A toy dog's head is turned by a fork that rocks as the crankshaft turns. Your piece sits on that shaft, a 3 mm steel hexagon, and must rock the fork 10 to 11° each way about a pivot 12 mm above the shaft; the fork's slot will be cut to fit it.

Along the shaft, count from the end of the crank's hub, against which the piece rests. The fork lies from 2.3 to 6.7 mm and must not wander further along. A clutch spring, 5.4 mm across, presses on the piece's far end at 9.6 mm with about 20 N. The fork pushes back with up to 14 N. Yearly number: 100,000.

A throw of 2.2 mm rocks the fork asin(2.2/12) = 10.6°. The piece is a round disc set off by that much, moulded in acetal because the fork rubs on it at every turn.

The disc is 9.8 mm across. On its thin side that leaves about 1.0 mm beside the hexagon's corner; an 8 mm disc would leave almost nothing. The thick side has a 3 mm blind hole with 1.2 mm of wall toward the shaft and toward the rim. That alone does not make it cool evenly: on both flanks of the hole the disc is still solid, about 4 mm thick, and may sink where the fork rubs. Before the mould is made, two more blind holes as deep must be added, 2 mm across and 2.85 mm to either side of the disc's middle, square to the throw. They leave about 1 mm of wall at their narrowest places and nothing in the disc as thick as 3 mm.

A flange 12.4 mm across and 1.2 mm thick starts 0.2 mm beyond the fork and keeps it from wandering. Behind it a short boss, 5.4 mm across, gives the spring its seat at 9.6 mm.

The hexagonal hole is 0.08 mm under size for a press fit. The flats carry the torque, and the hub and the spring hold the piece lengthwise.

The model, in CadQuery:

```python
"""Eccentric. Its flange keeps the fork in place.

The shaft lies along z. The end that rests against the crank's hub is at z = 13.6, and the brief's distances count down from there; the spring's seat is at z = 4."""

import math
import cadquery as cq

DRAFT = 0.7
TIGHT = 0.08
NECK_THROW = 2.2
SHAFT_AF = 3
HUB_X = 13.6
ECCENTRIC_D = 9.8
ECCENTRIC_X = (4, 5.5, 6.7, HUB_X)
CORE_D = 3


def cosd(angle):
    return math.cos(math.radians(angle))


def tand(angle):
    return math.tan(math.radians(angle))


def peg(at, d, z0, z1, draft=DRAFT):
    """A round peg or hole of diameter d at z0; it narrows toward z1 by the draft."""
    length = abs(z1 - z0)
    return cq.Solid.makeCone(d / 2, d / 2 - length * tand(draft), length, cq.Vector(*at, z0), cq.Vector(0, 0, z1 - z0))


def hexagon(z0, z1, af=SHAFT_AF - TIGHT):
    """A seat for the hexagon crankshaft, with a corner toward x."""
    return cq.Workplane("XY", origin=(0, 0, z0)).polygon(6, af / cosd(30)).extrude(z1 - z0)


start, flange, z0, z1 = ECCENTRIC_X
eccentric = (
    cq.Workplane("XY", origin=(NECK_THROW, 0, flange))
    .circle((ECCENTRIC_D + 2.6) / 2)
    .extrude(z0 - flange)
    .union(peg((NECK_THROW, 0), ECCENTRIC_D, z0, z1))
    .union(peg((0, 0), 5.4, flange, start))
    .cut(hexagon(0, 20))
    .cut(peg((2 * NECK_THROW, 0), CORE_D, z1, z0))
)

result = eccentric
```
